When a child shoves a toy robot's head, this piece backs the two thin neck posts: 40 N forwards or backwards at the neck pin. It stands in the robot's middle plane. From the guide rod's centre (2 mm rod, fitted later from the side), y forward and z up, the neck pin is at y = -2.5, z = 25.5. The posts, 2.5 mm thick at y = -8.75 and 3.75, are slit from below up to z = 7.1 and have slots 5.8 mm high at z = 14. Cross walls, 2.5 mm thick at y = -14.5 and 13.25, are notched from above down to z = -2.25. The chest, y = 17 to 19.5, has a slot 4.3 mm high at z = -1.75. The roof's underside is at z = 1.5, open from y = -10.1 to 9.1. Below stand the motor's 10 mm boss, up to z = -3, and its 2 mm shaft, up to -2, which may stray 1.6 mm; behind the rear wall, the cell holder reaches z = -3.5. Yearly need: 10,000.

The shove bends this piece in its own plane, where a flat plate is strongest, so laser-cut 2.5 mm birch plywood will do.

A 10 mm wide tongue fills the space between the posts and stops 0.5 mm under the pin; 6 mm high tabs lock into both posts. At its root, 40 N x 18.5 mm / 41.7 mm³ = 18 MPa, against about 50 for the ply. Lower down it bridges the two cross walls, halved over each. The reaction there is 40 x 28.6/27.75 = 41 N on 3.75 x 2.5 mm, which peaks at 1.5 x 41/9.38 = 6.6 MPa in shear. That is the tightest section, and a third more than the 5 or so that a light ply takes: cut from that, the spine can crack over a wall. So the ply must be ordered as birch, which takes about 9.

A 4.5 mm high nose lies in the chest's slot and stops the front end from lifting. The underside is relieved 14 mm wide over the boss and 6 mm over the shaft, 2 mm to each side, so a leaning motor doesn't lift the spine. A 3.2 mm slot, open below, clears the rod.

The model, in OpenSCAD:

```openscad
/*
Neck spine. It bridges partition and motor plate, and its tongue backs the two posts fore and aft.

Drawn flat, x forward and y up, from the crank axis, which lies 55 below the guide rod's centre.
*/

$fn = 96;

T = 2.5;  // laser ply
SLOT = T + 0.15;  // a slot's width across the ply, whose thickness varies by 6 %
TAB_R = 0.6;  // corner radius of tabs, front shoulder and reliefs
NECK_PLAY = 0.5;  // of the neck's running gaps, which can't be set
WIRE = 2;  // rod and pins
FRONT_Y = 17;
ROOF_Z = 56.5;
PARTITION_Y = -14.5;  // the rear cross wall
MOTOR_PLATE_Y = 13.25;  // the front cross wall
ROD_Z = 55;
HEAD_Y = -2.5;
PIVOT_Z = 80.5;
POST_Y = 6.25;
NECK_FOOT_Z = 51;  // where posts and spine end, over the motor
BOSS_WAY = [11, 1.5];  // the posts' relief for the motor's boss
ROD_WAY = 3.2;  // the spine's relief for the rod
SPINE_WAYS = [[14, BOSS_WAY[1]], [6, 2.5]];  // clear the motor's boss and shaft end, however it leans on its screws
SPINE_LAP = 52.75;  // where its notches meet those of partition and motor plate
SPINE_SHOULDER = 62;
SPINE_FRONT = 9;
SPINE_NOSE = 4.5;  // the nose lies in the chest
SPINE_HEEL = 51.9;  // the heel lies over the cell holder
SPINE_TAB_Z = 69;  // in the posts
SPINE_TAB = 6;

heel = PARTITION_Y - 3 * T / 2;
nose = FRONT_Y + T;
tongue = POST_Y - T / 2;

// A rectangle between two corners.
module span(x0, x1, y0, y1) {
    translate([x0, y0]) square([x1 - x0, y1 - y0]);
}

module rounded() {
    offset(r = TAB_R) offset(delta = -TAB_R) children();
}

module body() {
    polygon([
        [heel, SPINE_HEEL], [PARTITION_Y, SPINE_HEEL], [PARTITION_Y, NECK_FOOT_Z],
        [FRONT_Y, NECK_FOOT_Z], [FRONT_Y, ROOF_Z], [heel, ROOF_Z]
    ]);
    // nose, its rear end buried in the body
    rounded() span(FRONT_Y - T, nose, NECK_FOOT_Z, NECK_FOOT_Z + SPINE_NOSE);
}

// Only its upper front corner is round.
module shoulder() {
    rear = HEAD_Y - tongue - T;
    hull() {
        span(rear, SPINE_FRONT, ROOF_Z, SPINE_SHOULDER - TAB_R);
        span(rear, SPINE_FRONT - TAB_R, ROOF_Z, SPINE_SHOULDER);
        translate([SPINE_FRONT - TAB_R, SPINE_SHOULDER - TAB_R]) circle(TAB_R);
    }
}

module outline() {
    difference() {
        union() {
            body();
            shoulder();
            span(HEAD_Y - tongue, HEAD_Y + tongue, ROOF_Z, PIVOT_Z - WIRE / 2 - NECK_PLAY);
            translate([HEAD_Y, SPINE_TAB_Z])
                rounded() square([2 * POST_Y + T, SPINE_TAB], center = true);
        }
        for (x = [PARTITION_Y, MOTOR_PLATE_Y])
            translate([x, NECK_FOOT_Z])
                square([SLOT, 2 * (SPINE_LAP - NECK_FOOT_Z)], center = true);
        for (way = SPINE_WAYS)
            translate([0, NECK_FOOT_Z])
                rounded() square([way[0], 2 * way[1]], center = true);
        hull()
            for (y = [NECK_FOOT_Z, ROD_Z])
                translate([0, y]) circle(d = ROD_WAY);
    }
}

linear_extrude(T) outline();
```
